Water enters each swivel of our fire monitor past a turning stainless spindle, and this piece must keep it from the gears above. It must also come out from the inlet side for new seals, with the spindle left in place.

Heights are from the inlet face, positive into the swivel. The spindle's nose is 59.8 mm in diameter, starts at 0 and has a 50 mm bore. The aluminium housing is bored 72 mm up to 16 mm, with a 78.4 mm counterbore 3 mm deep. A 3 mm pin, 39 mm from the axis at 274°, shows in that counterbore. The inlet flange closes the face from below and has a socket 70 mm wide and 9 mm deep.

Expect 1.2 MPa, 1.4 rpm, foam solution and frost after draining. We build 120 a year.

The nose turns slowly in its seals, at about 4.5 mm/s, so plain O-rings will do. Phosphor bronze resists the water and is a safe partner if the stainless nose touches it. The bush is turned from tube, with bore and seat cut in one chucking so that they run true.

Two grooves, 65 mm across and 3.6 mm wide, hold 60 × 3 rings at 4.5 and 11 mm. The squeeze on the nose is 13%, and the second ring backs up the first. A third groove, on the outside, seals the 69.95 mm pilot in the flange's socket.

A 78 mm collar, 3 mm thick, fills the counterbore, so the flange traps the bush without screws. A 3.4 mm notch in its rim fits the pin and stops the bush turning with the spindle. The body has 0.05 mm of play in the housing, and the pilot stands 8 mm out, which gives a fitter something to pull.

The model, in CadQuery:

```python
"""Seal bush."""

from math import cos, radians, sin
import cadquery as cq

CLEAR = {2.5: 2.7, 3: 3.4, 4: 4.5, 5: 5.5, 6: 6.6}
LEAD_IN = 0.5  # chamfer on spigots, seats and shaft ends
SLIP = 0.05
BORE = 50  # through the swivels
FLOOR = 16
BUSH_D, BUSH_COLLAR_D, BUSH_COLLAR_H, PILOT_D, PILOT_H = 72, 78, 3, 70, 8
NOSE_D = 60
GLAND_DEPTH = 2.5
GLAND_W = 3.6
SEAL_Z = (4.5, 11)
PILOT_SEAL_Z = -4
BUSH_PIN_ANGLE = 274


def groove(d1, d2, z, width):
    """Ring that cuts a groove between two diameters, centred on z."""
    return cq.Workplane("XY", origin=(0, 0, z - width / 2)).circle(d1 / 2).circle(d2 / 2).extrude(width)


def polar(r, angle):
    return r * cos(radians(angle)), r * sin(radians(angle))


BUSH_PIN_HOLE = polar(BUSH_COLLAR_D / 2, BUSH_PIN_ANGLE)

bush = (
    cq.Workplane("XY", origin=(0, 0, -PILOT_H))
    .circle((PILOT_D - SLIP) / 2)
    .extrude(PILOT_H)
    .faces(">Z")
    .workplane()
    .circle(BUSH_COLLAR_D / 2)
    .extrude(BUSH_COLLAR_H)
    .faces(">Z")
    .workplane()
    .circle((BUSH_D - SLIP) / 2)
    .extrude(FLOOR - BUSH_COLLAR_H)
    .faces("<Z or >Z")
    .edges()
    .chamfer(LEAD_IN)
    .faces(">Z")
    .workplane()
    .cboreHole(BORE, NOSE_D, FLOOR + 1)
    .faces(">Z")
    .edges(cq.selectors.RadiusNthSelector(0))
    .chamfer(LEAD_IN)
)
for z in SEAL_Z:
    bush = bush.cut(groove(NOSE_D - 1, NOSE_D + 2 * GLAND_DEPTH, z, GLAND_W))
bush = bush.cut(groove(PILOT_D - 2 * GLAND_DEPTH, PILOT_D + 1, PILOT_SEAL_Z, GLAND_W))
bush = bush.faces(">Z").workplane().pushPoints([BUSH_PIN_HOLE]).hole(CLEAR[3])

result = bush
```
